Base of a pneumatic needle gripper: it holds the air cylinder and carries the needle head. Heights start at the foot, x and y at the cylinder's axis; sizes in mm.

- Foot: four M4 screws on 28 x 14.
- End cap: 13.9 spigot up to 5.4, 15.8 flange at 1.9 to 2.7, DIN 472 ring 16 x 1 below.
- Piston: 12, its top reaching 15.4.
- Stop sleeve: M10 x 0.5 thread; its sealed 10.9 land travels from 15.5 to 22.6, no further.
- Thumbwheel, 24.8 x 7.8, turned from front or back, just under the head.
- Head, at 35: M3 screws at (16.5, 6) and (-16.5, -6), 2.5 dowels at (16.5, -3) and (-16.5, 6), blow-off air at (-16, 0), sealed by a 2 x 1 O-ring let into the body.
- Three M5 ports on the -x side; fittings 9.3 across; 7 bar.
- A front M3 screw locks the sleeve through a nylon pad, 2.4 x 2.7.
- 500 a year.

Cap, piston and sleeve share one axis and all enter from the foot, so the bore narrows upward: 16, 14, 12, 11 mm, then the M10 x 0.5 thread. Each O-ring passes the wider steps freely and meets only its own 30 degree lead-in. The 11 mm step ends at 22.6 mm, and that ceiling stops the sleeve.

The body is milled from 6061-T6 and anodised, and the piston runs straight in it without a liner. The bore is finished last, after the air drillings that break into it. Beside the 14 mm seat the front wall is 5 mm thick: 0.7 x 7 / 5 is about 1 MPa on average at 7 bar. At the bore a thick ring sees 0.7 x (144 + 49) / (144 - 49), about 1.4 MPa, still very little for 6061-T6.

The working ports are 5 and 15 mm up, so 9.3 mm fittings clear each other by 0.7 mm. The third is at 29 mm and meets a 2 mm drilling up to the head. An 8 mm high window, open at front and back, keeps the 7.8 mm wheel captive under the head.

The part in FreeCAD (millimetres):

```python
"""Body."""

import math

import FreeCAD as App
import Part
from FreeCAD import Vector

PITCH = {2: 0.4, 2.5: 0.45, 3: 0.5, 4: 0.7, 5: 0.8}
DRILL_POINT = 140
EDGE_BREAK = 0.3
LEAD_IN = 0.3
LEAD_ANGLE = 30  # lead-ins of the seals
NEEDLE_ANGLE = 30
YOKE_ANGLE = 15  # slope of the slots by which the piston rod drives the needles; with the needles' angle it sets the stroke
DEPTH_MAX = 2.5
TIP_RECESS = 0.6  # withdrawn tips lie this far below the face
TAN = math.tan(math.radians(NEEDLE_ANGLE))
YOKE_TAN = math.tan(math.radians(YOKE_ANGLE))
TIP_STROKE = DEPTH_MAX + TIP_RECESS
STROKE_PER_DEPTH = 1 + YOKE_TAN / TAN
STROKE = TIP_STROKE * STROKE_PER_DEPTH
BODY_L, BODY_W, BODY_H = 41, 24, 35
BODY_CORNER_R = 2
PANEL_RISE, PANEL_RAMP, PANEL_BLEND_R = 0.5, 1.5, 5.5
FRONT_PANEL_W, SIDE_PANEL_W = 29, 13
WINDOW_H, WINDOW_W = 8, 20.6
WINDOW_FLARE_W, WINDOW_LIP, WINDOW_LIP_R = 24, 0.7, 0.4
WHEEL_ROOM_W = 26
WINDOW_Z = BODY_H - WINDOW_H
PORT_THREAD, PORT_THREAD_DEPTH, PORT_DEPTH, PORT_MOUTH_D = 5, 5, 6.3, 5.7  # M5 ports to ISO 16030
EXTEND_PORT_Z, RETRACT_PORT_Z, BLOW_PORT_Z = 5, 15, 29
BLOW_SPOT_D, BLOW_SPOT_DEPTH = 6, 0.5
AIRWAY_D, AIRWAY_ZS = 1.5, (6, 14.6)
BLOW_WAY_D, BLOW_WAY_X = 2, -16
BLOW_GLAND_D = 4.3
BLOW_GLAND_DEPTH = 0.75
LOCK_Z, LOCK_THREAD, LOCK_THREAD_DEPTH, LOCK_MOUTH_D = 24.5, 3, 5.3, 3.8
MOUNT_PITCH, MOUNT_THREAD, MOUNT_DEPTH = (28, 14), 4, 8
MOUNT_PLACES = [(u * MOUNT_PITCH[0] / 2, v * MOUNT_PITCH[1] / 2) for u, v in ((1, 1), (-1, 1), (-1, -1), (1, -1))]
PORT_ZS = (EXTEND_PORT_Z, RETRACT_PORT_Z, BLOW_PORT_Z)
CLIP_BORE_D, CLIP_BORE_TOP_Z = 16, 2.8
CAP_SEAT_D, CAP_SEAT_TOP_Z = 14, 6.85
BORE_D, BORE_TOP_Z = 12, 15.5
SLEEVE_SEAT_D = 11
SEAL_LEAD = 0.4
CLIP_GROOVE_D, CLIP_GROOVE_W, CLIP_Z, CLIP_T = 16.8, 1.1, 0.9, 1  # DIN 472, 16 x 1; the air holds it on the outer flank
CAP_T = 3.5
PISTON_LAND_H = 4
PISTON_FOOT_H = 1
PISTON_STOP_H = 0.5
PISTON_H = PISTON_FOOT_H + PISTON_LAND_H + PISTON_STOP_H
CAP_Z = CLIP_Z + CLIP_T
CAP_TOP_Z = CAP_Z + CAP_T
SLEEVE_THREAD = 10
SLEEVE_NOSE_H = 4.6
SLEEVE_LAND_H = 2.6
SLEEVE_FLANGE_TOP = SLEEVE_NOSE_H + SLEEVE_LAND_H
SLEEVE_SEAT_TOP_Z = CAP_TOP_Z + STROKE + PISTON_H + SLEEVE_FLANGE_TOP
SEALED_BORES = ((CAP_SEAT_D, CLIP_BORE_TOP_Z, CAP_SEAT_TOP_Z), (BORE_D, CAP_SEAT_TOP_Z, BORE_TOP_Z), (SLEEVE_SEAT_D, BORE_TOP_Z, SLEEVE_SEAT_TOP_Z))
HEAD_SCREW_PLACES, HEAD_SCREW_DEPTH = [(16.5, 6), (-16.5, -6)], 6
DOWEL_PLACES = [(16.5, -3), (-16.5, 6)]  # the head goes on one way only
DOWEL_D = 2.5
DOWEL_SEAT_DEPTH = 4.5
DOWEL_PRESS_D = 2.48
HEAD_SCREW_THREAD = 3


def half_section(*points):
    """The half section of a round piece, from (diameter, z) corners."""
    corners = [Vector(d / 2, 0, z) for d, z in points]
    return Part.Face(Part.makePolygon(corners + corners[:1]))


def cone_depth(d):
    return d / 2 / math.tan(math.radians(DRILL_POINT / 2))


def drilling(*steps, mouth=0, pointed=False):
    """The room of a hole that runs down from z = 0 in (diameter, depth) steps, with a countersunk mouth."""
    first = steps[0][0]
    points, top = [(0, 0)], 0
    if mouth:
        points.append((mouth, 0))
        top = (mouth - first) / 2
    for d, depth in steps:
        points += [(d, -top), (d, -depth)]
        top = depth
    points.append((0, -top - pointed * cone_depth(steps[-1][0])))
    return half_section(*points).revolve(Vector(0, 0, 0), Vector(0, 0, 1), 360)


def tap_drill(thread):
    return round(thread - PITCH[thread], 2)


def tap_drill_depth(thread, depth):
    return depth + 3 * PITCH[thread]


def tapping(thread, depth):
    """The room of a blind tapped hole."""
    steps = (thread, depth), (tap_drill(thread), tap_drill_depth(thread, depth))
    return drilling(*steps, mouth=thread + LEAD_IN, pointed=True)


def lead_length(width):
    return width / math.tan(math.radians(LEAD_ANGLE))


def corners_at(prism, test):
    """The upright edges of a prism whose (|x|, y) passes the test."""
    upright = [e for e in prism.Edges if e.BoundBox.ZLength > 1]
    return [e for e in upright if test(abs(e.CenterOfMass.x), e.CenterOfMass.y)]


def near(a, b):
    return abs(a - b) < 1e-4


def body_block():
    """A rounded core with a raised panel on each side."""
    x, y = BODY_L / 2, BODY_W / 2
    core_x, core_y = x - PANEL_RISE, y - PANEL_RISE
    front, side = FRONT_PANEL_W / 2, SIDE_PANEL_W / 2
    quarter = [(x, side), (core_x, side + PANEL_RAMP), (core_x, core_y), (front + PANEL_RAMP, core_y), (front, y)]
    half = quarter + [(-u, v) for u, v in reversed(quarter)]
    outline = [Vector(u, v, 0) for u, v in half + [(-u, -v) for u, v in half]]
    block = Part.Face(Part.makePolygon(outline + outline[:1])).extrude(Vector(0, 0, BODY_H))
    block = block.makeFillet(PANEL_BLEND_R, corners_at(block, lambda u, v: near(u, core_x) != near(abs(v), core_y)))
    return block.makeFillet(BODY_CORNER_R, corners_at(block, lambda u, v: near(u, core_x) and near(abs(v), core_y)))


def window_room():
    """The barrel-shaped room of the wheel, flared to the front and the back."""
    lip_x, lip_y = WINDOW_W / 2, BODY_W / 2 - WINDOW_LIP
    out_x, out_y = WINDOW_FLARE_W - lip_x, BODY_W / 2 + WINDOW_LIP

    def points(*places):
        return [Vector(x, y, WINDOW_Z) for x, y in places]

    right = Part.Arc(*points((lip_x, -lip_y), (WHEEL_ROOM_W / 2, 0), (lip_x, lip_y))).toShape()
    back = Part.makePolygon(points((lip_x, lip_y), (out_x, out_y), (-out_x, out_y), (-lip_x, lip_y)))
    left = Part.Arc(*points((-lip_x, lip_y), (-WHEEL_ROOM_W / 2, 0), (-lip_x, -lip_y))).toShape()
    front = Part.makePolygon(points((-lip_x, -lip_y), (-out_x, -out_y), (out_x, -out_y), (lip_x, -lip_y)))
    outline = Part.Wire([right] + back.Edges + [left] + front.Edges)
    room = Part.Face(outline).extrude(Vector(0, 0, WINDOW_H))
    return room.makeFillet(WINDOW_LIP_R, corners_at(room, lambda u, v: near(u, lip_x)))


def on_port_side(z):
    return App.Placement(Vector(-BODY_L / 2, 0, z), App.Rotation(Vector(0, 1, 0), -90))


def on_front(z):
    return App.Placement(Vector(0, -BODY_W / 2, z), App.Rotation(Vector(1, 0, 0), 90))


def on_underside(x, y):
    return App.Placement(Vector(x, y, 0), App.Rotation(Vector(1, 0, 0), 180))


body = body_block()
body = body.makeChamfer(EDGE_BREAK, [e for e in body.Edges if near(e.CenterOfMass.z, 0)])
rooms = [window_room()]

# Circlip groove, cap seat, bore, sleeve seat and sleeve thread, on one axis
lead, groove_top = 2 * LEAD_IN, CLIP_Z + CLIP_GROOVE_W
steps = [corner for d, foot, top in SEALED_BORES for corner in ((d + 2 * SEAL_LEAD, foot), (d, foot + lead_length(SEAL_LEAD)), (d, top))]
rooms.append(half_section(
    (0, 0), (CLIP_BORE_D + lead, 0), (CLIP_BORE_D, LEAD_IN), (CLIP_BORE_D, CLIP_Z), (CLIP_GROOVE_D, CLIP_Z),
    (CLIP_GROOVE_D, groove_top), (CLIP_BORE_D, groove_top), (CLIP_BORE_D, CLIP_BORE_TOP_Z), *steps,
    (SLEEVE_THREAD, SLEEVE_SEAT_TOP_Z), (SLEEVE_THREAD, WINDOW_Z), (0, WINDOW_Z)).revolve(Vector(0, 0, 0), Vector(0, 0, 1), 360))

# Air ports and their drillings
port = drilling((PORT_THREAD, PORT_THREAD_DEPTH), (tap_drill(PORT_THREAD), PORT_DEPTH), mouth=PORT_MOUTH_D)
rooms += [port.transformed(on_port_side(z).toMatrix()) for z in PORT_ZS]
rooms.append(Part.makeCylinder(BLOW_SPOT_D / 2, BLOW_SPOT_DEPTH, Vector(-BODY_L / 2, 0, BLOW_PORT_Z), Vector(1, 0, 0)))
rooms += [Part.makeCylinder(AIRWAY_D / 2, BODY_L / 2, Vector(-BODY_L / 2, 0, z), Vector(1, 0, 0)) for z in AIRWAY_ZS]
blow_way = drilling((BLOW_GLAND_D, BLOW_GLAND_DEPTH), (BLOW_WAY_D, BODY_H - BLOW_PORT_Z))
rooms.append(blow_way.translated(Vector(BLOW_WAY_X, 0, BODY_H)))

# Lock screw, head screws, dowels and mounting threads
lock = drilling((LOCK_THREAD, LOCK_THREAD_DEPTH), (tap_drill(LOCK_THREAD), BODY_W / 2), mouth=LOCK_MOUTH_D)
rooms.append(lock.transformed(on_front(LOCK_Z).toMatrix()))
head_screw = tapping(HEAD_SCREW_THREAD, HEAD_SCREW_DEPTH)
rooms += [head_screw.translated(Vector(x, y, BODY_H)) for x, y in HEAD_SCREW_PLACES]
dowel = drilling((DOWEL_PRESS_D, DOWEL_SEAT_DEPTH), mouth=DOWEL_D + lead, pointed=True)
rooms += [dowel.translated(Vector(x, y, BODY_H)) for x, y in DOWEL_PLACES]
mount = tapping(MOUNT_THREAD, MOUNT_DEPTH)
rooms += [mount.transformed(on_underside(x, y).toMatrix()) for x, y in MOUNT_PLACES]

for room in rooms:
    body = body.cut(room)

result = body
Part.show(result)
```
